- Top or bottom member of a glazed cabinet door; four per cabinet, 12,000 a year.
- Measured from the door's end edge and front face. The door is 20 thick.
- Stiles: inner edges 325.5 apart over the front 8, and 339.5 apart behind that.
- Their mortises start 8 back, are 6 wide and 21 deep, and are open at the door's end. They run straight for 43, then end round.
- Pane: its edge lies 44.5 from the door's end, with a 1.5 rubber block beside it. Tape, glass and stop fill the depth from 8 to 20.
- An upright bar meets the rail at mid-length with a lap 30 wide, 6.8 long and 4 thick, corners 3.5 in radius, its rear face 8 back.
- Worst load: a 25 kg child hanging on the free stile. Each rail takes half, 123 N, and bends in an S between the stiles.

The corner joints decide this piece. In an S bend the lever from the middle to the tenon's root is 170, so 123 N gives about 21,000 N·mm. A tenon 5.8 thick and 43 wide takes that at about 12 MPa, which pine bears.

The rail is 50 wide in front and 43 behind, where a 7 mm rebate holds the pane. The shoulders are stepped: the front one meets the stile's lip, and the rear one reaches 7 further to fill the stile's rebate. No gap is left at the corner. The tenons are 20 long, 1 short of the mortise's floor, and 0.2 thinner than the mortise for glue.

A seat 4 deep behind the lip takes the upright bar from the rear. Its corners match the cutter. The rail is sawn from planed pine and routed from both faces; its front edges are rounded by 1.5.

The part in OpenSCAD (millimetres):

```openscad
// Door rail. Its outer edge is at z = 0. The long shoulder behind the lip fills the stile's rebate.

$fn = 96;

SPAN = 860;
GAP = 3;
STILE = 50;
MUNTIN = 30;
DOOR_EASE = 1.5;
// thickness; the lip in front of the glass, and its width
DOOR = 20;
LIP = 8;
REBATE = 7;
MORTISE = 6;
TENON_LENGTH = 20;
// half laps at the muntins' ends
LAP = 4;
LAP_RADIUS = 3.5;
GLUE_ROOM = 0.2; // beside a tenon or a lap
DOOR_WIDTH = (SPAN - 3 * GAP) / 2;
SIGHT_WIDTH = DOOR_WIDTH - 2 * STILE;
TENON_WIDTH = STILE - REBATE;
eps = 0.01;

// The seat for a muntin's end behind the edge at x, z.
module lap_seat(x, z, turn = 0) {
    translate([x, LIP, z])
        rotate([90, 0, 0])
            rotate(turn)
                translate([0, 0, -eps])
                    linear_extrude(LAP + eps)
                        offset(r = LAP_RADIUS)
                            offset(delta = -LAP_RADIUS)
                                square([2 * REBATE, MUNTIN + GLUE_ROOM], center = true);
}

// Section of the lip, with both front corners eased.
module lip_profile(width) {
    step = 360 / $fn;
    x = width / 2 - DOOR_EASE;
    polygon(concat(
        [[width / 2, LIP], [-width / 2, LIP]],
        [for (a = [180:step:270]) [-x + DOOR_EASE * cos(a), DOOR_EASE + DOOR_EASE * sin(a)]],
        [for (a = [270:step:360]) [x + DOOR_EASE * cos(a), DOOR_EASE + DOOR_EASE * sin(a)]]
    ));
}

module lip() {
    intersection() {
        translate([0, 0, -eps])
            linear_extrude(STILE + 2 * eps)
                lip_profile(SIGHT_WIDTH);
        translate([0, 0, STILE / 2])
            rotate([0, 90, 0])
                linear_extrude(SIGHT_WIDTH + 2 * eps, center = true)
                    lip_profile(STILE);
    }
}

// A bar behind the lip, centred along the rail.
module bar(length, thickness) {
    translate([-length / 2, LIP, 0])
        cube([length, thickness, TENON_WIDTH]);
}

module shoulder() {
    bar(SIGHT_WIDTH + 2 * REBATE, DOOR - LIP);
}

module tenons() {
    bar(SIGHT_WIDTH + 2 * (REBATE + TENON_LENGTH), MORTISE - GLUE_ROOM);
}

union() {
    difference() {
        lip();
        lap_seat(0, STILE, 90);
    }
    shoulder();
    tenons();
}
```
